- Passes a push rod's stroke to one valve of a small four-stroke engine, at half of 3,600 rpm.
- Datum: the axis of its shaft, a hardened pin 8 across on which it swings by up to 16 degrees.
- Valve: the stem's tip, 5.5 across (8.5 on the exhaust side), stands 23 to one side and 3.0 below the axis when shut. Clearance there is 0.15.
- Push rod: the floor of its cup is 22.25 to the other side and 6 below the axis. It takes a bought M5 × 14 adjusting screw with a ball end, which a thin lock nut fixes from above.
- Along the shaft 8.3 is free, between a fixed flank and a clip.
- Load: 330 N at the valve, spring and gas together.
- Oil mist, hot.
- Two per engine, 60,000 a year.

Every outline can be seen from the side, so the rocker is pressed on its side from steel powder and sintered. Only the bore, the thread and the hard toe need later work, which suits 60,000 pieces.

It is 8 wide, which leaves 0.3 of float in its room. The hub is 14 across round a honed bore of 8.04. Both arm forces together load it with about 670 N, or 10 MPa on 8 × 8.

The toe is round, 4 in radius, so it rolls and slides on the valve's tip as the angle changes; it is induction-hardened there.

The screw's arm is 6 thick and tapped right through, with a flat top for the lock nut. It thickens toward the hub. Where that begins, 341 N × 7.25 mm / 48 mm³ gives about 52 MPa. The arms of 23 and 22.25 make the ratio almost one to one.

The model, in build123d:

```python
"""Rocker."""

import math
from build123d import *

X, Y, Z = "X", "Y", "Z"
GEAR_MODULE = 2
CRANK_TEETH = 24
CAM_TEETH = 48
CAM_CENTRES, CAM_ANGLE = GEAR_MODULE * (CRANK_TEETH + CAM_TEETH) / 2, 54
CAM_Y = -CAM_CENTRES * math.sin(math.radians(CAM_ANGLE))
CHAMBER_TOP = 154
VALVE_Y = -13
VALVE_L = 60
VALVE_LASH = 0.15
HEEL_RISE = 1.5
ROCKER_Y = -36
ROCKER_Z = 217
ROCKER_W = 8
ROCKER_SHAFT = 8


def polar(r, degrees):
    return r * math.cos(math.radians(degrees)), r * math.sin(math.radians(degrees))


def corners(outline):
    """Each corner with its radius and the ways in and out."""
    points = [Vector(*p[:2]) for p in outline]
    for k, p in enumerate(points):
        yield p, (*outline[k], 0)[2], (p - points[k - 1]).normalized(), (points[(k + 1) % len(points)] - p).normalized()


def closed(runs):
    """The face inside single points and three-point arcs, joined by lines."""
    edges = []
    for run, following in zip(runs, [*runs[1:], runs[0]]):
        if len(run) == 3:
            edges.append(Edge.make_three_point_arc(*run))
        if (Vector(run[-1]) - Vector(following[0])).length > 1e-6:
            edges.append(Edge.make_line(run[-1], following[0]))
    return Face(Wire(edges))


def sketch(outline):
    if isinstance(outline, (Face, Sketch)):
        return outline.face()
    runs = []
    for p, r, way_in, way_out in corners(outline):
        half = math.radians(way_in.get_angle(way_out)) / 2
        reach = r * math.tan(half)
        runs.append((p - way_in * reach, p + (way_out - way_in).normalized() * (r / math.cos(half) - r), p + way_out * reach) if r else (p,))
    return closed(runs)


def hull(*circles):
    """The face that a band encloses round circles (u, v, diameter), listed anticlockwise."""
    ways = [math.degrees(math.atan2(b[1] - a[1], b[0] - a[0]) - math.acos((a[2] - b[2]) / 2 / math.dist(a[:2], b[:2])))
            for a, b in zip(circles, [*circles[1:], circles[0]])]
    return closed([[Vector(u, v) + Vector(polar(d / 2, ways[k - 1] + share * ((ways[k] - ways[k - 1]) % 360))) for share in (0, 0.5, 1)]
                   for k, (u, v, d) in enumerate(circles)])


def plane(axis, h):
    return {X: Plane.YZ.offset(h), Y: Plane.XZ.offset(-h), Z: Plane.XY.offset(h)}[axis]


def level(shape, axis, h):
    """The edges that lie wholly at h along the axis."""
    return [e for e in shape.edges() if all(abs(getattr(e @ k, axis) - h) < 1e-3 for k in (0, 0.4, 1))]


def slab(axis, outline, a, b, draft=0, edge=0):
    """An outline extruded from a to b; it narrows by draft toward b, where its rim is rounded by edge."""
    face, way = plane(axis, a) * sketch(outline), Vector(**{axis: b - a}).normalized()
    body = extrude(face if face.normal_at().dot(way) > 0 else -face, abs(b - a), dir=way, taper=draft, mode=Mode.PRIVATE).solid()
    return body.fillet(edge, level(body, axis, b)) if edge else body


def pad(axis, outline, a, b, draft=0, edge=0, mode=Mode.ADD):
    add(slab(axis, outline, a, b, draft, edge), mode=mode)


def pegs(axis, d, a, b, at=((0, 0),), draft=0):
    """Round bodies from a to b, d across at a."""
    length, way = abs(b - a), Vector(**{axis: b - a})
    feet = [Plane(plane(axis, a).from_local_coords(tuple(p)), z_dir=way) for p in at]
    tip = d / 2 - length * math.tan(math.radians(draft))
    return [Solid.make_cone(d / 2, tip, length, foot) if draft else Solid.make_cylinder(d / 2, length, foot) for foot in feet]


def boss(axis, d, a, b, at=((0, 0),), draft=0, mode=Mode.ADD):
    add(pegs(axis, d, a, b, at, draft), mode=mode)


def drill(axis, d, a, b, at=((0, 0),), draft=0):
    boss(axis, d, a, b, at, draft, Mode.SUBTRACT)


ROCKER_TOE, ROCKER_HEEL, ROCKER_ARM = VALVE_Y - ROCKER_Y, CAM_Y - ROCKER_Y, 6
HEEL_TOP = HEEL_RISE + ROCKER_ARM / 2


def rocker_compact():
    """The origin is on the shaft."""
    sides, under = (-ROCKER_W / 2, ROCKER_W / 2), HEEL_TOP - ROCKER_ARM
    with BuildPart() as part:
        pad(X, hull((0, 0, 14), (ROCKER_TOE, CHAMBER_TOP + VALVE_L + VALVE_LASH + 5.5 - ROCKER_Z, 4)), *sides)
        boss(X, 8, *sides, [(ROCKER_TOE, CHAMBER_TOP + VALVE_L + VALVE_LASH + 4 - ROCKER_Z)])
        pad(X, [(ROCKER_HEEL - 4.5, under, 1), (-15, under, 5), (0, -6.5), (0, 6.5), (-15, HEEL_TOP, 5), (ROCKER_HEEL - 4.5, HEEL_TOP, 1)], *sides)
        drill(X, ROCKER_SHAFT - 0.2, *sides)
    return part.part


with BuildPart() as part:
    add(rocker_compact())
    drill(X, ROCKER_SHAFT + 0.04, -ROCKER_W, ROCKER_W)
    drill(Z, 5, -ROCKER_ARM, ROCKER_ARM, [(0, ROCKER_HEEL)])

result = part.part
```
